- The upright shaft that turns one rudder of a small boat; 20 a year.
- Datum: the lower end of the lower bush. Heights run up.
- Two plain bushes of 8 mm bore; the upper one ends at 68 mm.
- Between them the rudder's holder, with an 8 mm bore, is held by two M4 set screws at 22 and 46 mm.
- On top sits a tiller with an 8 mm socket that begins at 89 mm and bottoms at 120 mm. An M3 bolt crosses it at 111 mm, square to the set screws.
- Motion: 45° each way.
- Worst load: a jammed blade with the servo stalled. That is 2 N m of torque, with 94 N sideways on the tiller at 135.6 mm.
- The lower end is at times under fresh water.
- It must slide out upwards when the rudder is removed.

The worst section is at the top of the upper bush. There 94 N acts 67.6 mm higher, so the bending moment is 6.4 N m. On a bar ground to 7.96 mm that gives 128 MPa, or about 133 MPa with the torque added. Annealed 316 yields at about 205 MPa, so it holds. A 6 mm bar would see some 300 MPa and stay bent.

I make it from stainless bar, ground to run with 0.04 mm of play in the bushes. It is 119.6 mm long: it starts 0.5 mm below the lower bush and ends 1 mm short of the socket's bottom.

Two flats, 6 mm long and about 0.5 mm deep, take the set screws. Any burr stays below the round surface, so the stock still pulls out through the bush. A 3.1 mm cross hole keys the tiller, and both ends have a 0.4 mm chamfer.

The part in build123d (millimetres):

```python
"""Rudder stock. z = 0 is its own lower end, 0.5 mm below the brief's datum, and z runs up."""

from build123d import *

UP = (Align.CENTER, Align.CENTER, Align.MIN)


def facing(at, outward):
    """A place on a face, with z out of the material."""
    return Plane(at, z_dir=outward).location


KEEL = 34  # the skegs' depth
HULL_H = 160
DECK_T = 6
SHEER = KEEL + HULL_H
DECK = SHEER + DECK_T
HORN_TOP = 16.6
RUNNING_PLAY = 0.04
FLAT_DEPTH = 0.5
FLAT_L = 6
STOCK_D = 8
STOCK_BUSH = (STOCK_D, 10, 5.5, 15, 1)
HOLDER_Z = 132
HOLDER_H = 56
HOLDER_PLAY = 0.5
HOLDER_SET = (-12, 12)
BRACKET_T = 3
BRACKET_H = HOLDER_H + 2 * (STOCK_BUSH[4] + HOLDER_PLAY + BRACKET_T)
PLATE_T = 4
BEARER_T = 12
PLATE_TOP = DECK + BEARER_T + PLATE_T
HOUSING_H = 27.5
HOUSING_Z = PLATE_TOP + PLATE_T
ARM_TOP = HOUSING_Z + HOUSING_H + HORN_TOP
TILLER_H = 43
TILLER_BORE = 30
CROSS_BOLT_Z = 22
CROSS_BOLT_HOLE = 3.1
STOCK_Z = KEEL + HOLDER_Z - BRACKET_H / 2 - 2
STOCK_L = ARM_TOP - TILLER_H + TILLER_BORE - STOCK_Z
SHAFT_CHAMFER = 0.4


def flat(middle, diameter):
    """A flat for a set screw: its start and end along the rod, and its height over the axis."""
    return middle - FLAT_L / 2, middle + FLAT_L / 2, diameter / 2 - FLAT_DEPTH


def flatted_rod(diameter, length, flats):
    """A ground rod along z with flats toward +y."""
    with BuildPart() as rod:
        Cylinder((diameter - RUNNING_PLAY) / 2, length, align=UP)
        chamfer(rod.edges().filter_by(GeomType.CIRCLE), SHAFT_CHAMFER)
        for start, end, height in flats:
            with Locations((0, height, start)):
                Box(diameter, diameter, end - start, align=(Align.CENTER, Align.MIN, Align.MIN), mode=Mode.SUBTRACT)
    return rod.part


STOCK_FLATS = [flat(KEEL + HOLDER_Z + z - STOCK_Z, STOCK_D) for z in HOLDER_SET]
STOCK_HOLE_Z = STOCK_L - TILLER_BORE + CROSS_BOLT_Z

with BuildPart() as stock:
    add(flatted_rod(STOCK_D, STOCK_L, STOCK_FLATS))
    with Locations(facing((0, 0, STOCK_HOLE_Z), (1, 0, 0))):
        Hole(CROSS_BOLT_HOLE / 2)

result = stock.part
```
